Each pivot pin of the mast ends in a steel box tube, 60 mm wide along the pin, with 8 mm walls. The tube has a 40 mm hole through both walls. Fill it with something that holds the 25 mm pin. On the outer face a 32 mm end washer is drawn up by an M10 screw in the pin. On the inner face lies a flat 60 mm shim. Both must seat on a flush surface, because the screws clamp the whole fork together. The worst pin end pushes sideways with about 20 kN. The opposite upright carries the same pin, and the two bores must line up after the mast is welded. We use 160 a year.

A pin held only in the two tube walls would leave the end screws squeezing a hollow box. A solid sleeve right across the tube takes that clamping force instead, and spreads the pin's load: 20,000 / (25 × 60) = 13 MPa.

It is turned from S355 bar, which welds to the tube: 40 mm outside, 60 mm long, with a 23 mm bore that is finished to 25 mm once the sleeve is welded in. Both ends are bevelled, 4 mm in radius over 6 mm of length. The weld fills that groove and can be dressed flush, so washer and shim lie flat. What remains of the end face is 32 mm across, the size of the washer.

Welding pulls the sleeves out of line, so both uprights are afterwards bored in one line and reamed to 25 mm. The 1 mm left all round is there to be cut away; a sleeve turned to 25 mm at once couldn't be trued. A 0.5 mm chamfer at each end, cut last, guides the pin.

The model, in build123d:

```python
"""Upright sleeve, with its bore as finished after welding."""

from build123d import *

LEAD_IN = 0.5
BEVEL_W, BEVEL_L = 4, 6  # the groove for the weld round a boss or sleeve
UPRIGHT_H = 60
UPRIGHT_SLEEVE_D = 40  # welded through the tube at each pin
PIN_BORE = 25
d = UPRIGHT_SLEEVE_D
length = UPRIGHT_H
bore = PIN_BORE

end = length / 2
with BuildPart() as boss:
    with BuildSketch(Plane.XZ):
        Polygon((0, -end), (d / 2 - BEVEL_W, -end), (d / 2, BEVEL_L - end), (d / 2, end - BEVEL_L), (d / 2 - BEVEL_W, end), (0, end), align=None)
    revolve(axis=Axis.Z)
    Hole(bore / 2)
    chamfer(boss.edges().filter_by(GeomType.CIRCLE).group_by(SortBy.RADIUS)[0], LEAD_IN)

result = boss.part
```
